Between an earthed steel pan and the first bar of a 480 V bus we need an insulating support. Datums: the pan's face and the middle one of seven M8 clamping bolts, 203.2 mm apart.

The bar is 101.6 × 6.35 mm and runs 677 mm each way. Its lower face must lie 22.2 mm above the pan. It has a 25 mm hole at the middle bolt and 28 mm holes at the rest. On top lies another insulator with sockets 7.5 mm deep, 25 mm round at the middle and 2 mm longer at the others. The bolts run in insulating tubes of 15.9 mm, and no straight path from bar to bolt may stay open. Pitches of the parts differ slightly.

Breaker fins reach in to 39 mm from the centreline, 12.8 to 17 mm above the pan. Sheets stand at -715 and +687.9 mm. A fault presses the bar down with 6 kN per bolt. 2,000 a year.

A support 1.4 m long with pegs and holes would waste material if machined, and at this quantity a mould pays. I press it from sheet moulding compound, with 0.6° of draft.

A 4 mm web, 108 mm wide, lies on the pan and stands 3.2 mm past the bar's edges. On it a core 34 mm wide carries the bar and stays clear of the breaker fins. The core is hollowed to 5 mm walls, which avoids thick sections, and is solid for 36 mm at each bolt. About 2,200 mm² per bolt bears the bar, so 6 kN gives 2.7 MPa.

At each bolt a 24.4 mm spigot passes through the bar and 7 mm into the next insulator, so a surface path has to go round it. The tube's hole is round at the middle bolt. At the other six it is a slot 2 mm longer than wide, which takes up the pitch differences.

The web ends at +685.4 mm, 2.5 mm from the sheet there. A moulding's length can vary by 0.1%, which is 0.7 mm at this distance, so with a gap of only 0.5 mm some parts would hit the sheet. This end still reaches 8 mm past the bar.

CAD program (CadQuery, mm):

```python
"""Outer insulator. It lies on the pan.
z = 0 is the middle of its web, 2 above the pan's face, from which BAR_Z is measured. The middle bolt stands at y = -57.4."""

import math
import cadquery as cq

BAR_T = 6.35
BAR_Z = 25.4
CORE_W, CORE_WALL, FIN_W, FIN_T, INSULATOR_R, INSULATOR_YS = 34, 5, 108, 4, 4, (-760, 628)  # the +y end stays 2.5 off the sheet there
SPIGOT_D, NEST = 24.4, 7  # the spigot reaches through the bar and 7 into the next insulator
STACK_BOLT_YS = [-667 + i * 203.2 for i in range(7)]
LOCATING_Y = STACK_BOLT_YS[3]  # the middle spigot alone sets bars and insulators lengthwise
FLOATING_YS = [y for y in STACK_BOLT_YS if y != LOCATING_Y]
STACK_FLOAT = 2
SLEEVE_HOLE = 16
DRAFT = 0.6
RUN_OUT = 0.05  # a floor's round ends so far inside the wall

(start, end), t = INSULATOR_YS, FIN_T / 2
middle, length = (start + end) / 2, end - start
above = BAR_Z - (BAR_T + FIN_T) / 2
top, bottom = above + BAR_T + NEST, -t


def moulded_room(ys, width, r):
    """A drafted pocket whose floor and corners are rounded with r. The floor's rounds run out into the walls, and meet those of the corners in mitres."""
    size, depth = ys[1] - ys[0], above - t
    mouth = cq.Workplane("YX", origin=(0, sum(ys) / 2, above))
    core = mouth.rect(size, width).extrude(depth, taper=DRAFT).edges("not (|X or |Y)").fillet(r)
    floor = (
        mouth.rect(size + 2 * RUN_OUT, width + 2 * RUN_OUT)
        .extrude(depth, taper=DRAFT)
        .faces("<Z")
        .edges()
        .fillet(r)
    )
    return core.intersect(floor)


def between(ends, walls):
    """The stretches that are left between the walls."""
    edges = [ends[0], *[face for wall in walls for face in wall], ends[1]]
    return list(zip(edges[::2], edges[1::2]))


fin = (
    cq.Workplane("YX", origin=(0, middle, t))
    .placeSketch(cq.Sketch().rect(length, FIN_W).vertices().fillet(INSULATOR_R))
    .extrude(FIN_T, taper=DRAFT)
)
core = (
    cq.Workplane("XY", origin=(0, middle, t))
    .placeSketch(cq.Sketch().rect(CORE_W, length - 2 * CORE_WALL).vertices().fillet(INSULATOR_R))
    .extrude(above - t, taper=DRAFT)
)
foot = cq.selectors.BoxSelector(
    (-CORE_W / 2 - 1, start + CORE_WALL - 1, t - 0.1),
    (CORE_W / 2 + 1, end - CORE_WALL + 1, t + 0.1),
    boundingbox=True,
)
part = fin.union(core).edges(foot).fillet(FIN_T / 2)

half_wall = (CORE_W + STACK_FLOAT) / 2
cells = between(
    (start + 2 * CORE_WALL, end - 2 * CORE_WALL),
    [(y - half_wall, y + half_wall) for y in STACK_BOLT_YS],
)
for ys in cells:
    part = part.cut(moulded_room(ys, CORE_W - 2 * CORE_WALL, FIN_T / 2))

spigots = (
    cq.Workplane("XY", origin=(0, 0, above))
    .pushPoints([(0, y) for y in STACK_BOLT_YS])
    .circle(SPIGOT_D / 2)
    .extrude(top - above, taper=DRAFT)
)
part = part.union(spigots)

# A round hole at the middle bolt and slots at the others, narrowing by the draft.
hole_d = SLEEVE_HOLE + 2 * (top - bottom) * math.tan(math.radians(DRAFT))
round_hole = (
    cq.Workplane("XY", origin=(0, LOCATING_Y, bottom))
    .circle(hole_d / 2)
    .extrude(top - bottom, taper=DRAFT)
)
slots = (
    cq.Workplane("XY", origin=(0, 0, bottom))
    .pushPoints([(0, y) for y in FLOATING_YS])
    .slot2D(STACK_FLOAT + hole_d, hole_d, 90)
    .extrude(top - bottom, taper=DRAFT)
)

result = part.cut(round_hole).cut(slots)
```
